The spigot carries one removable arm of a heavy drone, and the arm's power leads run through it. Measured along its axis from its inner end:

- 0 to 160 mm: a slit clamp of 100 mm bore, in which it must slide by hand.
- 84 mm: a 7 mm dog point enters from above, 4.5° off square toward the inner end, and locks it.
- 0 to 20 mm, inside: a plug of 95.5 mm diameter, held by two M4 set screws at 10 mm, left and right.
- 535 to 560 mm and 698 to 720 mm: two ribs of 100.2 mm bore are bonded on. The first needs a shoulder behind it; the second stops on the spigot's end.
- 546 mm, underneath: a 4 mm index pin.

Lift of 1,000 N acts 1,765 mm out. Outdoors, wet. 240 a year.

Bending at the clamp's mouth decides the section: 1,000 N × 1.605 m = 1.6 kN m. I use stock 6061-T6 tube, 101.6 × 3.175 mm, and turn only its ends. At the mouth 2.3 mm of wall is left, with a section modulus of 17,070 mm³. That gives 94 MPa, well under half the alloy's yield.

- The inner 165 mm are turned to 99.92 mm, so the spigot slides and the clamp has little to close. A short taper leads it in.
- The middle stays as drawn. At 535 mm the tube steps down to 100 mm, and that step is the first rib's shoulder. The total length of 720 mm gives the second rib its stop.
- The plug's seat is bored to 95.8 mm, 20.3 mm deep. The rest of the bore stays open for the leads.
- The lock hole is 7.1 mm and drilled at the dog point's own slant.

The part in CadQuery (millimetres):

```python
"""Spigot. z runs outward along its axis from the inner end, and x points to its underside.
s is the distance outward along the arm from the mouth of the rotor pod's sleeve."""

import math
import cadquery as cq

ROTOR_R = 1900
DIHEDRAL = 4.5
BOND = 0.2  # room for glue, on the diameter: a glue line of 0.1
SLEEVE_X = -140
MOUTH_R = ROTOR_R + SLEEVE_X
ARM_L = 1076
ARM_TIP_S = 8
ARM_ROOT_S = ARM_TIP_S - ARM_L
SPIGOT_D, SPIGOT_L, SPIGOT_FIT, SPIGOT_TUBE = 100, 720, 0.08, (101.6, 3.175)  # turned from 4 x 1/8 inch tube
RIB_FLANGE = 25
RIB_WALL = 2.5
RIB_WEB = 3
RIB_STEP, INDEX_D, INDEX_L = RIB_FLANGE - RIB_WEB, 4, 5
HUB_R = 220
SIN, COS = (f(math.radians(DIHEDRAL)) for f in (math.sin, math.cos))
HUB_S = (HUB_R - MOUTH_R) / COS
SOCKET_L = 160
LOCK_HOLE_D = 7.1
PLUG_SEAT_D, PLUG_PLAY = 95.8, 0.3
SPIGOT_S = HUB_S - SOCKET_L / 2
RIB_S = (ARM_ROOT_S - RIB_STEP, SPIGOT_S + SPIGOT_L - RIB_STEP)
PLUG_L = 20
PLUG_PIN_D = 4.1


def half_section(outside, inside):
    """The half section of a turned piece; both lists are (radius, z) with z rising."""
    return cq.Workplane("XZ").polyline(outside + inside[::-1]).close()


def bore(d, start, way, depth):
    return cq.Solid.makeCylinder(d / 2, depth, cq.Vector(start), cq.Vector(way))


INDEX_SPIGOT = (RIB_S[0] + RIB_STEP / 2, (SPIGOT_D + BOND) / 2 + RIB_WALL)


def index_hole(pin, origin):
    """In a piece whose origin lies at s = origin."""
    s, r = pin
    return INDEX_D, (r + 1, 0, s - origin), (-1, 0, 0), INDEX_L + 3


SPIGOT_TURNED, SPIGOT_SHOULDER = SOCKET_L + 5, RIB_S[0] - SPIGOT_S
SPIGOT_R, TUBE_R, TUBE_BORE_R = (SPIGOT_D - SPIGOT_FIT) / 2, SPIGOT_TUBE[0] / 2, SPIGOT_TUBE[0] / 2 - SPIGOT_TUBE[1]
SPIGOT_SECTION = ([(SPIGOT_R - 0.6, 0), (SPIGOT_R, 2), (SPIGOT_R, SPIGOT_TURNED), (TUBE_R, SPIGOT_TURNED + 10),
                   (TUBE_R, SPIGOT_SHOULDER), (SPIGOT_D / 2, SPIGOT_SHOULDER), (SPIGOT_D / 2, SPIGOT_L - 0.5), (SPIGOT_D / 2 - 0.5, SPIGOT_L)],
                  [(PLUG_SEAT_D / 2 + 0.3, 0), (PLUG_SEAT_D / 2, 0.6), (PLUG_SEAT_D / 2, PLUG_L + PLUG_PLAY), (TUBE_BORE_R, PLUG_L + PLUG_PLAY + 1), (TUBE_BORE_R, SPIGOT_L)])
PLUMB = cq.Vector(COS, 0, -SIN)  # straight down, seen from an arm


def in_socket(x, y, z):
    """A point given level and upright from a socket's middle, seen along the arm."""
    return cq.Vector(x * SIN - z * COS, y, x * COS + z * SIN)


SPIGOT_HOLES = [(LOCK_HOLE_D, in_socket(0, 0, TUBE_R + 1) + cq.Vector(0, 0, SOCKET_L / 2), PLUMB, 8), index_hole(INDEX_SPIGOT, SPIGOT_S),
                *((PLUG_PIN_D, (0, j * TUBE_R, PLUG_L / 2), (0, -j, 0), 6) for j in (-1, 1))]

spigot = half_section(*SPIGOT_SECTION).revolve(360, (0, 0), (0, 1))
for hole in SPIGOT_HOLES:
    spigot = spigot.cut(cq.Workplane(obj=bore(*hole)))

result = spigot
```
